All the windows of a toy car's body are to be filled from inside by one dark piece that also guides two roof sensors. Datum: floor at the car's middle, nose −y (mm).

- Body: outer surface supplied, wall 1.3.
- Windscreen opening in plan: half width 17.3 at y −12.8, 13.6 at −3.6, lower edge bowed to −14.7.
- Rear window: 13.4 at 30.3, 11.2 at 21, bowed to 32.4. Corners of both R1.8.
- Side windows: sill through (22.7, −5), (21.6, 8), (19.2, 22.4); upper edge at z 47 from (24, −6) by corners at (16.2, −1.4), rounded R9, and (16.9, 13), rounded R50, to (20.1, 24), slanted 25° outward as it rises; both edges are cut off straight across at y −5 and 22.4. Lower corners R0.7.
- Roof holes: 5.5 across at (±4.1, 11.8).
- Sensors stand in line with those holes: 3 mm lens to z 53.1, with a 3.8 flange from z 47.9 to 48.9. They enter blind as the body is lowered.
- Nothing behind the windows may show. No paint.
- 200,000 a year.

Nothing has to be seen through the panes, because the sensors look out through holes. Black ABS therefore does the job, injection moulded in one piece.

A flange 1 mm thick follows the body's inner surface with 0.1 mm of play, which leaves room for glue. The four panes stand on it and fill their openings with 0.1 mm a side. They stop 0.35 mm below the outer surface, so the window edge reads as a crisp step.

Two collars fill the roof holes. Under each, a 6.2 mm boss reaches down to z 48.2 and opens in a funnel 5 mm across. A 3 mm lens that stands up to 1 mm off centre is still gathered as the body comes down. Above the funnel a 4 mm seat takes the sensor's flange with 0.1 mm a side, and a drafted hole, 3.1 mm at its narrow end, holds the lens.

The part in FreeCAD (millimetres):

```python
"""Glazing."""

import math

import FreeCAD as App
import Part
from FreeCAD import Vector

DRAFT = 0.6
FIT = 0.1  # play a side between mouldings
WALL, SPINE_Z, SPINE_HALF, BLEND = 1.3, 8, 22, 0.6
FLANK, FLANK_LEAN, VALLEY_HALF = 28.8, 0.02, 24
BONNET_HALF, BONNET_FULLNESS, CABIN_SPAN = 23, 3, (-50, 70)
WINGS = [  # reach from the spine, fullness (2 is an ellipse), depth of the valley between the wings
    (25.5, 5.5, 0), (27, 6, 0), (30.5, 6.5, 0), (34, 7.5, 0), (38, 8, 2.5), (40.5, 8.5, 5), (40, 8.5, 6.5),
    (34, 8, 7), (27.5, 7, 7), (26.5, 6.5, 6.5), (30, 6, 6.5), (35.5, 6, 6.5), (40, 6, 6), (40.5, 6, 4),
    (37.5, 6, 1.5), (32, 5.5, 0), (27.5, 5, 0), (24.5, 4.5, 0), (21.5, 4, 0)]
BONNET = [(r,) for r in (4, 12.5, 24.5, 34, 40, 42, 40.5, 37.5, 34.5, 33, 33.5, 36.5, 40.5, 41.5, 39, 33, 23, 11, 4)]  # reach of bonnet and boot lid
CABIN = [  # half width, reach, fullness
    (24, 20, 3.5), (24, 25.5, 3.5), (24, 31, 3.5), (24, 36.5, 3.5), (24, 42, 3.5), (23.5, 47, 3), (23, 47.5, 3),
    (23, 46, 3.5), (23, 43, 3.5), (22.5, 40, 3.5), (22.5, 36, 3.5), (22.5, 31, 3.5), (22.5, 25, 3.5)]
WINDSCREEN, WINDSCREEN_BOW = [(17.3, -12.8), (13.6, -3.6)], -14.7
REAR_WINDOW, REAR_WINDOW_BOW = [(13.4, 30.3), (11.2, 21)], 32.4
WINDOW_CORNER, WINDOW_Z = 1.8, 30
SIDE_WINDOW_Z, SIDE_WINDOW_SLANT, SIDE_WINDOW_IN = 47, 25, 13
SIDE_WINDOW_TOP = [(24, -6, 0), (16.2, -1.4, 9), (16.9, 13, 50), (20.1, 24, 0)]  # at that height, with the radius at each corner
SIDE_WINDOW_SILL = [(19.2, 22.4), (21.6, 8), (22.7, -5)]
PANE_SUNK, GLAZING = 0.35, 1.0
GLAZING_PLAN = [(9, -15.7), (18.5, -15), (23.4, -9), (23.5, -5), (23.1, 3), (21.9, 12), (20, 23.5), (14.4, 31.4), (7, 33.4)]
ROOF_EYES, ROOF_EYE_D = [(-4.1, 11.8), (4.1, 11.8)], 5.5
ROOF_SEAT_Z = 48.2
LENS_D = 3
LENS_FLANGE_D = 3.8
SLOPE = math.tan(math.radians(DRAFT))
UP = Vector(0, 0, 1)
DOWN = Vector(0, 0, -1)


def post(x, y, root, tip, d):
    """A round post, d across at its tip and drafted toward its root."""
    height = abs(tip - root)
    return Part.makeCone(d / 2 + height * SLOPE, d / 2, height, Vector(x, y, root), UP if tip > root else DOWN)


def rod(at, way, d, length):
    return Part.makeCylinder(d / 2, length, at, way)


def bore(at, way, d, depth, lead):
    """A hole with a lead-in at its mouth."""
    return rod(at, way, d, depth).fuse(Part.makeCone(d / 2 + lead, d / 2, lead, at, way))


def moved_in(points, distance):
    """The corners of a counterclockwise polygon with every side moved in."""
    corners = []
    for a, b, c in zip(points[-1:] + points[:-1], points, points[1:] + points[:1]):
        u, v = (b - a).normalize(), (c - b).normalize()
        corners.append(b + (UP.cross(u) + UP.cross(v)) * (distance / (1 + u.dot(v))))
    return corners


def corner_arc(a, b, c, radius):
    """The arc that rounds corner b between a and c."""
    u, v = (a - b).normalize(), (c - b).normalize()
    half = u.getAngle(v) / 2
    middle = (u + v).normalize() * (radius / math.sin(half) - radius)
    reach = radius / math.tan(half)
    return Part.Arc(b + u * reach, b + middle, b + v * reach)


def faired(rows, span, tilt):
    """The sizes at this tilt, on the smooth curve that the rows steer."""
    u = min(max((tilt - span[0]) / (span[1] - span[0]), 0), 1) * (len(rows) - 1)
    k = min(int(u), len(rows) - 2)
    f = u - k
    rows = [[2 * a - b for a, b in zip(*rows[:2])], *rows, [2 * b - a for a, b in zip(*rows[-2:])]]
    weights = ((1 - f) ** 3, 3 * f ** 3 - 6 * f * f + 4, -3 * f ** 3 + 3 * f * f + 3 * f + 1, f ** 3)
    return [sum(w * v for w, v in zip(weights, column)) / 6 for column in zip(*rows[k:k + 4])]


def skin_point(tilt, angle):
    """A point of the section at this tilt: wings, bonnet or cabin, whichever stands furthest out, blended in the creases."""
    across, out = math.cos(math.radians(angle)), math.sin(math.radians(angle))

    def oval(half, reach, fullness, lean=0):
        return (((abs(across) + lean * out) / half) ** fullness + (out / reach) ** fullness) ** (-1 / fullness)

    reach, fullness, valley = faired(WINGS, (-90, 90), tilt)
    r = oval(FLANK, reach, fullness, FLANK_LEAN)
    r -= valley * (1 - min(abs(r * across) / VALLEY_HALF, 1) ** 2) ** 2
    for other in (oval(BONNET_HALF, *faired(BONNET, (-90, 90), tilt), BONNET_FULLNESS), oval(*faired(CABIN, CABIN_SPAN, tilt))):
        r = (r + other + math.hypot(r - other, BLEND)) / 2
    return Vector(r * across, SPINE_HALF * tilt / 90 + r * out * math.sin(math.radians(tilt)), SPINE_Z + r * out * math.cos(math.radians(tilt)))


HALF_SECTION = [4, 10, 16, 22, 27, 31, *(34 + 1.5 * k for k in range(28)), 76.5, 79, 82, 86]
SECTION = [float(a) for a in (*HALF_SECTION, 90, *(180 - a for a in reversed(HALF_SECTION)))]


def sections():
    """Each section's points with their normals."""
    def normal(t, a):
        return (skin_point(t + 0.6, a) - skin_point(t - 0.6, a)).cross(skin_point(t, a + 0.6) - skin_point(t, a - 0.6)).normalize()
    return [[(skin_point(t, a), normal(t, a)) for a in SECTION] for t in (1.5 * k for k in range(-59, 60))]


BODY_SECTIONS = sections()


def skin(depth):
    """The body as one loft, this deep under the outer surface."""
    rows = [[p - n * depth for p, n in row] for row in BODY_SECTIONS]
    for end in (0, -1):
        rows[end] = [Vector(p.x, p.y, SPINE_Z) for p in rows[end]]
    wires = []
    for row in rows:
        curve = Part.BSplineCurve()
        curve.interpolate(Points=row, Parameters=SECTION)
        wires.append(Part.Wire([curve.toShape(), Part.makeLine(row[-1], row[0])]))
    return Part.makeLoft(wires, True, False, False, 8)


def windows(inset=0):
    """The four windows, drafted, and the two roof holes."""
    panes = []
    for (low, high), bow in ((WINDSCREEN, WINDSCREEN_BOW), (REAR_WINDOW, REAR_WINDOW_BOW)):
        corners = [Vector(*low), Vector(*high), Vector(-high[0], high[1]), Vector(-low[0], low[1])]
        arc = Part.Arc(corners[-1], Vector(0, bow), corners[0])
        panes.append((Part.Wire([arc.toShape(), *Part.makePolygon(corners).Edges]), WINDOW_CORNER))
    rear, middle, front = [Vector(*p) for p in SIDE_WINDOW_SILL]
    sides = Part.makePolygon([rear, Vector(SIDE_WINDOW_IN, rear.y), Vector(SIDE_WINDOW_IN, front.y), front])
    panes.append((Part.Wire([Part.Arc(front, middle, rear).toShape(), *sides.Edges]), 0.7))

    plugs = []
    for outline, radius in panes:
        # moved in with sharp corners, then out again with round ones
        core = outline.makeOffset2D(-radius)
        plugs.append(Part.makeLoft([
            core.makeOffset2D(radius + 0.05 - inset - rise * SLOPE).Wires[0].translated(Vector(0, 0, WINDOW_Z + rise))
            for rise in (0, 26)], True, True))
    *plugs, side = plugs

    # the upper edge of a side window is cut on the slant, which keeps both shell and pane from a feather edge
    a, b, c, d = [Vector(x, y) for x, y, _ in SIDE_WINDOW_TOP]
    first = corner_arc(a, b, c, SIDE_WINDOW_TOP[1][2])
    second = corner_arc(b, c, d, SIDE_WINDOW_TOP[2][2])
    arch = Part.Face(Part.Wire([
        first.toShape(),
        Part.makeLine(first.EndPoint, second.StartPoint),
        second.toShape(),
        *Part.makePolygon([second.EndPoint, d, Vector(40, 24), Vector(40, -6), a, first.StartPoint]).Edges]))
    slant = Vector(math.tan(math.radians(SIDE_WINDOW_SLANT)), 0, 1)
    arch.translate(Vector(1.5 * inset, 0, SIDE_WINDOW_Z) - slant * 20)
    side = side.common(arch.extrude(slant * 32)).Solids[0]
    return [*plugs, side, side.mirror(Vector(0, 0, 0), Vector(1, 0, 0)),
            *(rod(Vector(*at, WINDOW_Z), UP, ROOF_EYE_D - 2 * inset, 30) for at in ROOF_EYES)]


def glazing_outside():
    """The glazing as if solid: a flange that lies under the shell, with the panes and two collars standing on it."""
    plan = [Vector(x, y, WINDOW_Z - 1) for x, y in GLAZING_PLAN + [(-x, y) for x, y in reversed(GLAZING_PLAN)]]
    top = [p + UP * 30 for p in moved_in(plan, 30 * SLOPE)]
    flange = Part.makeLoft([Part.makePolygon(points + points[:1]) for points in (plan, top)], True, True)
    body = skin(PANE_SUNK)
    panes = [body.common(window) for window in windows(FIT)]
    return skin(WALL + FIT).common(flange).multiFuse(panes).removeSplitter()


def glazing_holes():
    """Seats for the roof's emitter and receiver, with funnels that gather them as the shell comes down."""
    return [post(x, y, ROOF_SEAT_Z, ROOF_SEAT_Z + 8, LENS_D + FIT).fuse(bore(Vector(x, y, ROOF_SEAT_Z), UP, LENS_FLANGE_D + 2 * FIT, 1.1, 0.5)) for x, y in ROOF_EYES]


def glazing_room():
    room = skin(WALL + FIT + GLAZING)
    for x, y in ROOF_EYES:
        room = room.cut(post(x, y, 55, ROOF_SEAT_Z, 6.2))
    return room


glazing = glazing_outside().cut(glazing_room())
for hole in glazing_holes():
    glazing = glazing.cut(hole)

result = glazing.removeSplitter()
Part.show(result)
```
